- The upright main member of a driverless pallet stacker: it joins the mast to the chassis and carries the electrics. 120 a year, used indoors.
- Datum (x, z): truck centreline and floor.
- Behind it, welded to it, stand two mast channels, 120 deep fore and aft, 45 wide and 15 thick, 140 to 185 either side of centre, from z 50 to far above it. Together they bring 11 kN·m of fore-and-aft bending.
- Chassis side plates: inner faces at x ±340. In front: deck, z 325 to 345; castor shelves, z 175 to 190, beyond x ±190.
- The cover's roof has its underside at z 1,198, on 3 mm spacers; M6 screws go down at x ±250, 11 ahead of the mast.
- M8 screws from the front: electrics (-120, 445), (210, 445), (-120, 1165), (320, 1165); battery strap (-322, 856), (-294, 856); horn (-290, 1010).
- M12 x 1 switch, screwed into the plate at (40, 302).
- Cable passages: 44 mm at (±245, 870), 22 mm at (290, 410).
- Floor clearance: at least 25.

One flat plate can tie the mast to the chassis and take every fixing, so I laser-cut it from S355 and drill and tap it. It is 680 wide, to fit between the side plates, and runs from 30 to 1,195 above the floor.

The mast's bending stays in the two channels: at 77,600 mm³ each, 11 kN·m stresses them to 71 MPa. The plate couldn't take it alone. Between z 500 and 800 the windows leave 300 of its width, which is 20,000 mm³ (300 x 20² / 6) and would see 550 MPa, well over the yield of S355.

The roof screws settle the thickness. They enter the top edge, 14 deep, and 20 mm of plate leaves 6 mm of steel in front of an M6 thread and 8 mm behind.

Four windows take out about 33 kg (0.21 m² x 20 mm). They keep clear of the mast: from 100 to 220 either side of centre a band runs the full height in front of each channel, broken only by screw holes. The windows' corners have a 25 mm radius. The cable passages sit outside these bands.

The model, in CadQuery:

```python
"""Bulkhead."""

import cadquery as cq

SIDES = (-1, 1)


def pair(x, *rest):
    """A place and its mirror image across the first coordinate."""
    return [(s * x, *rest) for s in SIDES]


SKIN = 2
CAB_W = 720
CAB_H = 1200
CAB_TOP_SCREWS = pair(250, 394)
CAB_UNDER = CAB_H - SKIN
CAB_GAP = 3
BULK_Y, BULK_T, FRAME_Z = 385, 20, 30
SIDE_T = 15
BULK_W, BULK_TOP = CAB_W - 2 * (SKIN + CAB_GAP + SIDE_T), CAB_UNDER - CAB_GAP
DECK_Z = 325
DECK_T = 20
DECK_TOP = DECK_Z + DECK_T
BUSHES, BUSH_D = pair(245, 870), 44
WIRE_HOLE, WIRE_HOLE_D = (290, 410), 22
STROKE = 1515
NUT_Z = 290
SWITCH_X = 40
SWITCH_ZS = (NUT_Z + 12, NUT_Z + STROKE + 12)
BATTERY_H = 470
TRAY_T = 3
BATTERY_TOP = DECK_TOP + TRAY_T + BATTERY_H
CLAMP_X = -308
CLAMP_HOLES = [(CLAMP_X + s * 14, BATTERY_TOP + 38) for s in SIDES]
BACKPLATE_BOLTS = [(-120, 445), (210, 445), (-120, 1165), (320, 1165)]
HORN_AT = (-290, 1010)


def about(size, centre=0):
    return centre - size / 2, centre + size / 2


def panel(u, v):
    """A plate of the bulkhead's thickness between the given bounds of x and z."""
    return (
        cq.Workplane("XZ")
        .moveTo(sum(u) / 2, sum(v) / 2)
        .rect(u[1] - u[0], v[1] - v[0])
        .extrude(-BULK_T)
    )


bulkhead = panel(about(BULK_W), (FRAME_Z, BULK_TOP))
for u, v in ((about(200), (500, 1100)), (about(200), (90, 240)), ((-310, -220), (440, 800)), ((220, 310), (500, 800))):
    bulkhead = bulkhead.cut(panel(u, v).edges("|Y").fillet(25))

bulkhead = (
    bulkhead.copyWorkplane(cq.Workplane("XZ"))
    .pushPoints(BUSHES).hole(BUSH_D)
    .pushPoints([WIRE_HOLE]).hole(WIRE_HOLE_D)
    .pushPoints(BACKPLATE_BOLTS + CLAMP_HOLES + [HORN_AT]).hole(8)
    .pushPoints([(SWITCH_X, SWITCH_ZS[0])]).hole(12)
)

top_screws = (
    cq.Workplane("XY", origin=(0, 0, BULK_TOP))
    .pushPoints([(x, y - BULK_Y) for x, y in CAB_TOP_SCREWS])
    .circle(6 / 2)
    .extrude(-14)
)

result = bulkhead.cut(top_screws)
```
